- Carries everything that turns in a robot servo motor: 48 N m peak, 3,640 rpm.
- Datum: the mounting face; + to the rear, mm.
- Pinion: bore 24 H6, -55 to -10, key 8 x 7 x 36, circlip DIN 471 24 x 1.2 ahead of it. Tooth load 1,703 N at -49, in gear oil.
- Lip seal for 34: -9 to -1.
- Front bearing, bore 35: 4 to 21, put on from the front.
- Rotor core, bore 40.00 with an 8 mm key nose 2.7 deep: 48 to 143. A 6 mm end plate at each end, bore 39.96.
- Brake hub, bore 25, key 8 x 7 x 18: 153 to 177.
- Shim and spacer, bore 25.1: 177 to 203. Through them the M25 nut clamps the rear bearing and the brake hub against the shoulder at 153.
- Rear bearing, bore 25: 203 to 218, then an M25 x 1.5 nut, 7 wide.
- Resolver rotor, bore 17: 226 to 246, 0.5 shim ahead; M16 x 1.5 nut, 16 high.
- 6,000 a year.

The seats step down from the middle to both ends, so every piece slides on from its own side. A 44 mm collar between 21 and 42 mm is the stop for the front bearing and the core.

C45 is strong enough and can be induction-hardened where the seal's lip runs. The shaft is turned between chuck and centre, then its seats are ground. The grinding wheel needs reliefs at the shoulders, and the one behind the pinion is the weak section, at 23.4 mm. Bending there is 32 x 1,703 x 39 / (π x 23.4³) = 53 MPa. The peak torque adds 16 x 48,000 / (π x 23.4³) = 19 MPa of shear. Together that is √(53² + 3 x 19²) = 62 MPa, which C45 carries easily.

The pinion's seat is 24.035 mm, so friction carries the reversing torque and the key only backs it. The core's seat is 40.04 mm for a shrink fit, with a keyway 3 mm deep for the nose. The bearing seats are 0.01 mm over.

The shaft ends 2 mm beyond the resolver's nut. The front end has an M8 centre thread.

The model, in OpenSCAD:

```openscad
/* Shaft. */

$fn = 96;
eps = 0.01;

STACK_FRONT = 45;
STACK_PLATE_T = 3;  // steel plate ahead of the stator's sheets; the rotor's core starts level with those sheets
CORE_FRONT = STACK_FRONT + STACK_PLATE_T;
SPIGOT_L = 10;
SEAL_BORE = 34;
FRONT_BEARING = [35, 72, 17];  // 6207; it slides in its seat, and a wave spring pushes it and the rotor to the rear
FRONT_BEARING_Z = 4;
FRONT_BEARING_END = FRONT_BEARING_Z + FRONT_BEARING[2];
CORE_SEAT_D = 40;
CORE_SHRINK = 0.04;  // the die must hold the bore to 0.01; a key nose backs the fit
CORE_KEY_W = 8;
CORE_KEY_DEPTH = 3;
PLATE_T = 6;
SHAFT_FRONT = -60;
SHAFT_END_D = 24;  // shaft end 24 x 50 with a DIN 6885 key
SHAFT_SHOULDER = -SPIGOT_L;
CENTRE_THREAD = 8;  // DIN 332-2
CENTRE_PITCH = 1.25;
CENTRE_TAP_DEPTH = 19;
CENTRE_DRILL_DEPTH = 25;
COLLAR_D = 44;
RELIEF_W = 1.6;
SEAT_OVER = 0.01;  // k5 under the bearings
KEY_W = 8;
KEY_H = 7;
KEY_DEPTH = 4;
PINION_KEY_L = 36;
PINION_KEY_Z = -35;
PINION_FRONT = -55;
PINION_OVER = 0.035;  // 24 p6 at its upper limit, in a bore of H6: the grip carries the reversing torque, and the key backs it
PINION_RING_GROOVE = [22.9, 1.3];
SHIM = 0.5;  // each shim is picked from 0.3 to 0.7, in steps of 0.025
BRAKE_HUB_Z = 153;
BRAKE_HUB_L = 24;
BRAKE_BACK = 198.5;
BRAKE_PILOT_L = 4;
BRAKE_KEY_L = 18;
BRAKE_KEY_Z = BRAKE_HUB_Z + BRAKE_HUB_L / 2;
REAR_BEARING = [25, 52, 15];  // 6205
REAR_BEARING_Z = BRAKE_BACK + BRAKE_PILOT_L + SHIM;
REAR_BEARING_END = REAR_BEARING_Z + REAR_BEARING[2];
RESOLVER_Z = 226;
RESOLVER_L = 20;
RESOLVER_BORE = 17;
NUT_THREAD = 16;
THREAD_RELIEF_W = 2.5;
THREAD_RELIEF = 2.3;
SHAFT_REAR = 264;

CORE_SEAT_Z = CORE_FRONT - PLATE_T;
NUT_Z = RESOLVER_Z + RESOLVER_L;

// [diameter, z of the rear end]
SHAFT_STEPS = [
    [SHAFT_END_D + PINION_OVER, SHAFT_SHOULDER],
    [SEAL_BORE, FRONT_BEARING_Z - 2],
    [FRONT_BEARING[0] + SEAT_OVER, FRONT_BEARING_END],
    [COLLAR_D, CORE_SEAT_Z],
    [CORE_SEAT_D + CORE_SHRINK, BRAKE_HUB_Z],
    [REAR_BEARING[0] + SEAT_OVER, REAR_BEARING_END - THREAD_RELIEF_W],
    [REAR_BEARING[0], RESOLVER_Z - SHIM],
    [RESOLVER_BORE - 0.02, NUT_Z - 3],
    [NUT_THREAD, SHAFT_REAR]
];

// [diameter, z, width]
SHAFT_GROOVES = [
    [PINION_RING_GROOVE[0], PINION_FRONT - PINION_RING_GROOVE[1], PINION_RING_GROOVE[1]],
    // Reliefs of both threads
    [REAR_BEARING[0] - THREAD_RELIEF, REAR_BEARING_END - THREAD_RELIEF_W, THREAD_RELIEF_W],
    [NUT_THREAD - THREAD_RELIEF, NUT_Z - 3, THREAD_RELIEF_W],
    // Reliefs for the grinding wheel
    [SHAFT_END_D - 0.6, SHAFT_SHOULDER - RELIEF_W, RELIEF_W],
    [FRONT_BEARING[0] - 0.6, FRONT_BEARING_END - RELIEF_W, RELIEF_W],
    [CORE_SEAT_D - 0.6, CORE_SEAT_Z, RELIEF_W],
    [REAR_BEARING[0] - 0.6, BRAKE_HUB_Z, RELIEF_W],
    [RESOLVER_BORE - 0.6, RESOLVER_Z - SHIM, RELIEF_W]
];
SHAFT_CHAMFERS = [1, 1, 0.4, 0.5, 0.5, 0, 1, 0.5, 1];

// [shaft diameter, z of the middle, length]
KEYWAYS = [
    [SHAFT_END_D, PINION_KEY_Z, PINION_KEY_L],
    [REAR_BEARING[0], BRAKE_KEY_Z, BRAKE_KEY_L]
];

// [radius, z] from the front end to the rear; each step has a lead-in at the end that faces outward.
function shaft_profile() = [
    for (i = [0 : len(SHAFT_STEPS) - 1])
        let (
            r = SHAFT_STEPS[i][0] / 2,
            z0 = i == 0 ? SHAFT_FRONT : SHAFT_STEPS[i - 1][1],
            z1 = SHAFT_STEPS[i][1],
            c = SHAFT_CHAMFERS[i]
        )
        each concat(
            c > 0 && z0 <= FRONT_BEARING_END ? [[r - c, z0], [r, z0 + c]] : [[r, z0]],
            c > 0 && z1 >= CORE_SEAT_Z ? [[r, z1 - c], [r - c, z1]] : [[r, z1]]
        )
];

// Half section of a hole that opens at z0, has its full diameter up to z1 and comes to a point at tip.
module hole_section(d, z0, z1, tip) {
    open = z0 - sign(tip - z0) * eps;
    polygon([[-eps, open], [d / 2, open], [d / 2, z1], [0, tip], [-eps, tip]]);
}

// Half section of the turned shaft, with its grooves and centres.
module shaft_section() {
    drill_d = CENTRE_THREAD - CENTRE_PITCH;
    drill_end = SHAFT_FRONT + CENTRE_DRILL_DEPTH;
    tap_end = SHAFT_FRONT + CENTRE_TAP_DEPTH;

    difference() {
        polygon(concat([[0, SHAFT_FRONT]], shaft_profile(), [[0, SHAFT_REAR]]));
        for (g = SHAFT_GROOVES)
            translate([g[0] / 2, g[1]])
                square([(COLLAR_D + 1 - g[0]) / 2, g[2]]);
        // Centres
        hole_section(drill_d, SHAFT_FRONT, drill_end, drill_end + drill_d / 2 / tan(70));  // 140 degree drill
        hole_section(CENTRE_THREAD, SHAFT_FRONT, tap_end, tap_end);
        hole_section(11, SHAFT_FRONT, SHAFT_FRONT, SHAFT_FRONT + 5.5 / tan(30));
        hole_section(5, SHAFT_REAR, SHAFT_REAR, SHAFT_REAR - 2.5 / tan(30));
    }
}

// A round-ended slot with its floor at y and the centres of its ends at z0 and z1.
module keyway(w, y, z0, z1) {
    hull()
        for (z = [z0, z1])
            translate([0, y, z])
                rotate([-90, 0, 0])
                    cylinder(d = w, h = KEY_H);
}

difference() {
    rotate_extrude()
        shaft_section();
    // Keyways for the pinion and the brake, and the long one for the core's nose
    for (k = KEYWAYS)
        keyway(KEY_W, k[0] / 2 - KEY_DEPTH, k[1] - (k[2] - KEY_W) / 2, k[1] + (k[2] - KEY_W) / 2);
    keyway(CORE_KEY_W, CORE_SEAT_D / 2 - CORE_KEY_DEPTH, CORE_FRONT, BRAKE_HUB_Z);
}
```
